This arm carries one motor of a small quadcopter. Measure along it from the aircraft's centre, and up from its underside. Two flat frame plates clamp it, 20 mm apart, by vertical M3 screws at 42.5 and 80.5 mm. Each runs in a bonded 5.5 mm tube. A leg bolts on from the side at 105 and 120 mm, 11 mm up, through bonded 6 mm sleeves.

The motor's axis is at 150 mm, with an M3 bolt down its centre. Four more pass beside the arm, 6.7 mm off centre. The motor's clamping plates reach 177 mm. Electronics fill the middle out to 33 mm.

The rotor pulls 16 N up; in a landing the leg pushes up with 38 N at 136.5 mm. About 0.13 kg sits at the motor. The rotor turns at up to 16,000 rpm; the arm's bending frequency must stay above that. 80 a year.

Rotor speed is 267 Hz, so stiffness decides. The plates fix the height at 20 mm. The motor's screws leave 5.2 mm on each side of the centre line, so the width is 10 mm.

With 1 mm walls, the sideways stiffness over the 69.5 mm from outer frame screw to motor is 3 x 69,000 x 899 / 69.5³ = 554 N/mm. With 0.13 kg that is about 330 Hz if the clamp is rigid. Two screws 38 mm apart don't ensure that: if the arm pivots on them, it has 554 x 69.5 / (69.5 + 38) = 358 N/mm and 264 Hz, which is below the rotor's 267 Hz. So the walls are 2 mm: that gives 1,379 mm⁴, 550 N/mm and about 327 Hz even on pivots, for some 18 g more an arm. Upward it is stiffer still. A landing stresses the drilled section to about 8 MPa, so 6063-T6 is strong enough, and it comes as rectangular tube.

The tube is sawn from 37 to 180 mm, clear of the electronics and just past the motor's plates. All holes go through both walls in a jig. Those for the tubes and sleeves are 0.1 mm over size for epoxy; the motor's centre hole is 3.4 mm.

CAD program (FreeCAD, mm):

```python
"""Arm. Along x, measured from the aircraft's centre; the underside is z = 0. Sleeves are bonded into the four large holes."""

import FreeCAD as App
import Part
from FreeCAD import Vector

PLATE, FRAME_T = 2, 1.5
M3_HOLE = 3.4
SPACER_D = 6
GLUE_GAP = 0.1
TRAY_Z = 93.5
TRAY_POST_L = 60
ARM_W, ARM_H, ARM_WALL, ARM_CORNER = 10, 20, 2, 0.5
LOWER_Z = TRAY_Z + PLATE + TRAY_POST_L
ARM_Z = LOWER_Z + FRAME_T
ARM_FROM, ARM_TO = 37, 180
DECK_POST_R = 42.5
TRAY_POST_R = 80.5
MOTOR_R = 150
LEG_BOLT_R, LEG_BOLT_Z = (105, 120), 168
CRUSH_D = 5.5

length = ARM_TO - ARM_FROM
arm = Part.makeBox(length, ARM_W, ARM_H, Vector(ARM_FROM, -ARM_W / 2, 0))
arm = arm.makeFillet(ARM_CORNER, [e for e in arm.Edges if e.BoundBox.XLength > length / 2])
bore = Part.makeBox(length + 2, ARM_W - 2 * ARM_WALL, ARM_H - 2 * ARM_WALL,
                    Vector(ARM_FROM - 1, -ARM_W / 2 + ARM_WALL, ARM_WALL))
arm = arm.cut(bore)

holes = []
for r in (DECK_POST_R, TRAY_POST_R):
    holes.append(Part.makeCylinder((CRUSH_D + GLUE_GAP) / 2, ARM_H + 2, Vector(r, 0, -1)))
holes.append(Part.makeCylinder(M3_HOLE / 2, ARM_H + 2, Vector(MOTOR_R, 0, -1)))
for r in LEG_BOLT_R:
    holes.append(Part.makeCylinder((SPACER_D + GLUE_GAP) / 2, ARM_W + 2,
                                   Vector(r, -ARM_W / 2 - 1, LEG_BOLT_Z - ARM_Z), Vector(0, 1, 0)))
arm = arm.cut(holes)

result = arm
Part.show(result)
```
